Needed: the upper shell of a palm-worn wireless trigger, 20,000 a year. It closes the case, guides a soft push button and leaves the charging socket open.

- Origin: middle of the case's underside, z toward the button. The lower shell ends at z = 3.6, 70 x 24 mm with R2.4 corners, and is joined for good.
- The board's top is at z = 3.6. Pins of 1.4 mm stand through it to z = 5.2 at (7.4, −7.8) and (30.4, −7.8); the board must be held down there.
- The button, 9 mm across, is at (15, 0). Its flange bears under the roof at z = 7.3.
- On the +y side: a USB-C socket at x = 27.4, up to 3.3 mm above the board, and two lamps at x = 18.4 and 20.4.
- A cell reaches z = 6.2.
- The case lies in a pocket 8.6 mm high; sweat and daily handling.

With the button's flange at z = 7.3, a 1.2 mm roof brings the outside to 8.5 mm, just inside the pocket. It also clears the cell by 1.1 mm.

Two 3.4 mm bosses reach down to the board and clamp it, and their blind holes take the pins. The button's hole is 8.8 mm, so the 9 mm rubber fills it and keeps dirt out.

Socket and lamps get notches that are open at the rim: 9.4 mm wide for the socket, 3.9 mm for the lamps, both up to z = 7.1. Open notches can be formed by the core without a slide. Their sides lean 4° so that the steel shuts without rubbing. ABS matches the welded joint and the thin wall.

Left open, the lamps' notch would be a hole 3.9 mm wide and 3.5 mm high, through which sweat reaches the board. So it takes a clear PC window, a piece of its own: 1.2 mm thick, 3.3 mm high, 3.7 mm wide at the top and 4.2 mm at the bottom, which leaves 0.1 mm all round for glue. It is glued in flush with the outside after welding, so that the glue also seals it to the lower shell's rim.

A flat rim, 1.2 mm wide, would give ultrasonic welding nothing to start the melt. A 90° ridge, 0.3 mm high, therefore runs along its middle, broken only at the two notches. The weld sinks the cover by the ridge's full height, until the bosses meet the board.

The part in CadQuery (millimetres):

```python
"""Module cover."""

import math
import cadquery as cq

SHUT_OFF = 4  # degrees by which steel leans where it shuts on steel, and with it the edge of a slot
MODULE_L, MODULE_W, MODULE_H, MODULE_WALL, MODULE_SPLIT = 70, 24, 8.5, 1.2, 3.6
BUTTON_BOARD, BUTTON_BOARD_X, BUTTON_BOARD_Z, BUTTON_X, BUTTON_D = (33, 21, 1), 16.9, 2.6, 15, 9
CHARGE_X = 27.4
LAMP_XS = (18.4, 20.4)
RIDGE_H, RIDGE_TIP = 0.3, 0.05  # the ridge that melts in welding: its height, and the width of its blunt tip


def post(x, y, root, tip, d, draft=0.6):
    """A boss, or the pin that cores one, from z = root to z = tip, where it measures d."""
    length = abs(tip - root)
    return cq.Solid.makeCone(d / 2 + length * math.tan(math.radians(draft)), d / 2, length, cq.Vector(x, y, root), cq.Vector(0, 0, tip - root))


def rib(x0, x1, y0, y1, root, tip, draft=0.6):
    """A drafted block from z = root up to z = tip, where it has the given outline."""
    grow = (tip - root) * math.tan(math.radians(draft))
    return (
        cq.Workplane("XY", origin=((x0 + x1) / 2, (y0 + y1) / 2, root))
        .rect(x1 - x0 + 2 * grow, y1 - y0 + 2 * grow)
        .extrude(tip - root, taper=draft)
    )


def slab(length, width, radius, root, tip, draft=1):
    """A round-cornered block that measures length x width at z = root and narrows up toward z = tip."""
    outline = cq.Sketch().rect(length, width).vertices().fillet(radius)
    return cq.Workplane("XY", origin=(0, 0, root)).placeSketch(outline).extrude(tip - root, taper=draft)


BUTTON_PINS = [(BUTTON_BOARD_X + x, -7.8) for x in (-9.5, 13.5)]
BUTTON_TOP = BUTTON_BOARD_Z + BUTTON_BOARD[2]


def module_shell(outside):
    room = (
        slab(MODULE_L - 2 * MODULE_WALL, MODULE_W - 2 * MODULE_WALL, 1.2, MODULE_SPLIT, outside - MODULE_WALL)
        .faces(">Z").edges().fillet(MODULE_WALL / 2)
    )
    return slab(MODULE_L, MODULE_W, 2.4, MODULE_SPLIT, outside).faces(">Z").edges().fillet(1).cut(room)


def weld_ridge():
    """A right-angled ridge along the middle of the rim, rooted in the wall."""
    outer, inner = [
        slab(MODULE_L - 2 * inset, MODULE_W - 2 * inset, 2.4 - inset, MODULE_SPLIT - RIDGE_H, MODULE_SPLIT + RIDGE_H, 0)
        for inset in (MODULE_WALL / 2 + side * (RIDGE_TIP / 2 + RIDGE_H) for side in (-1, 1))
    ]
    return outer.cut(inner).faces("<Z").edges().chamfer(RIDGE_H)


def module_notches():
    """For the USB-C socket, and the lamps' window, which is glued in after welding; they cut through the ridge too."""
    return [rib(x0, x1, MODULE_W / 2 - 2, MODULE_W / 2 + 1, MODULE_SPLIT - 2 * RIDGE_H, BUTTON_TOP + 3.5, SHUT_OFF) for x0, x1 in ((CHARGE_X - 4.7, CHARGE_X + 4.7), (LAMP_XS[0] - 1.5, LAMP_XS[1] + 0.4))]


cover = module_shell(MODULE_H).union(weld_ridge())
for at in BUTTON_PINS:
    cover = cover.union(cq.Workplane(obj=post(*at, MODULE_H - 1, BUTTON_TOP, 3.4)))
    cover = cover.cut(cq.Workplane(obj=post(*at, BUTTON_TOP, BUTTON_TOP + 2.4, 1.65)))
cover = cover.cut(cq.Workplane("XY", origin=(BUTTON_X, 0, MODULE_H - 2)).circle((BUTTON_D - 0.2) / 2).extrude(2))
for notch in module_notches():
    cover = cover.cut(notch)

result = cover
```
